- Job: close one end of a valve body, stop the spool there, and offer a port for a pressure gauge.
- Datum: the body's shoulder face, 31 mm across. Depths go inward.
- Body: 19.5 mm ring bore to 3.5 deep, with a lead-in that opens to 21 mm over the outer 1.5 mm, M18x1.5 from 3.5 to 13.5, chamber floor at 16. The ring is 15.8 × 2.4.
- Spool: its 8 mm head must stop at depth 8. Its 11 mm collar lies at 11.5 to 13.5 then, and moves 2.5 mm inward.
- Gauge or plug: R1/4 taper thread, fitted from outside, reading the chamber pressure.
- Up to 315 bar inside. It comes off with a spanner while the body stays bolted down, so that the spool can be drawn out.
- Room outward of the shoulder: 20 mm.
- Quantity: 5,000 a year.

Pressure drives the ring outward into the 21 mm lead-in, and pushes the fitting out with up to 31.5 × 346 = 10.9 kN. Tightened to 45 Nm, the M18 thread clamps with about 12.5 kN (torque factor 0.2), so the shoulder stays shut.

The part is turned from C45 bar, with a 27 mm hexagon milled on a 29 mm head that stays inside the spot face. The 15.8 neck squeezes the ring by 23%.

A 12 mm pocket takes the collar with 0.5 mm all round, and its floor at depth 8 stops the spool. The gauge hole is tapped 12.5 deep and bored to 15, which leaves 6 mm of steel above the pocket, pierced by a 2 mm tapping. Where that bore reaches into the neck, 93 mm² remains, and the clamping force gives 134 N/mm² there.

The model, in OpenSCAD:

```openscad
// End fitting. z = 0 is the body's shoulder face and z points outward, so depths are negative.
// SHOULDER, FLOOR, COLLAR and SPOOL_END are measured from the middle of the valve body.

$fn = 96;
eps = 0.01;

SHOULDER = 31.5;
NECK_D = 15.8;
NECK = 3.5;
END_THREAD = 18;
NOSE = 14.5;
FLOOR = 15.5;
STROKE = 2.5;
COLLAR = FLOOR + STROKE;
SPOOL_END = COLLAR + 5.5;
FITTING_D = 29;
FITTING_AF = 27;
FITTING_L = 13;
GAUGE_D = 13.16;
GAUGE_CORE = 11.45;
GAUGE_TAPPED = 12.5;
GAUGE_DEPTH = 15;
POCKET_D = 12;
POCKET_FLOOR = SPOOL_END - SHOULDER;  // its floor stops the spool
TAPPING_D = 2;  // to the gauge
NOSE_LINE = [[END_THREAD - 2, -NOSE], [END_THREAD, 1 - NOSE], [END_THREAD, 0]];
FITTING_FOOT = [[FITTING_AF - 0.4, 0], [FITTING_D, 0.7]];
FITTING_HEAD = [[FITTING_D, FITTING_L - 1.2], [FITTING_AF - 1, FITTING_L]];

// An outline of [diameter, z] points revolved about Z, solid to the axis.
module turned(outline) {
    rotate_extrude()
        polygon(concat(
            [[0, outline[0][1]]],
            [for (p = outline) [p[0] / 2, p[1]]],
            [[0, outline[len(outline) - 1][1]]]
        ));
}

module sleeve(inner, outer, z, length) {
    translate([0, 0, z])
        linear_extrude(length)
            difference() {
                circle(d = outer);
                circle(d = inner);
            }
}

module fitting() {
    difference() {
        intersection() {
            turned(concat(NOSE_LINE, FITTING_FOOT, FITTING_HEAD));
            // hexagon, corners on Y
            translate([0, 0, -NOSE - eps])
                linear_extrude(2 * (NOSE + eps))
                    rotate(90)
                        circle(d = FITTING_AF / cos(30), $fn = 6);
        }
        sleeve(NECK_D, FITTING_D + 1, -NECK, NECK);
        turned([[POCKET_D, -NOSE - eps], [POCKET_D, POCKET_FLOOR]]);
        // gauge thread, countersunk at 90 degrees
        turned([
            [GAUGE_D, FITTING_L - GAUGE_TAPPED],
            [GAUGE_D, FITTING_L - 0.5],
            [GAUGE_D + 1 + 2 * eps, FITTING_L + eps]
        ]);
        turned([[GAUGE_CORE, FITTING_L - GAUGE_DEPTH], [GAUGE_CORE, FITTING_L + eps]]);
        turned([[TAPPING_D, -NOSE - 1], [TAPPING_D, FITTING_L + 1]]);
    }
}

fitting();
```
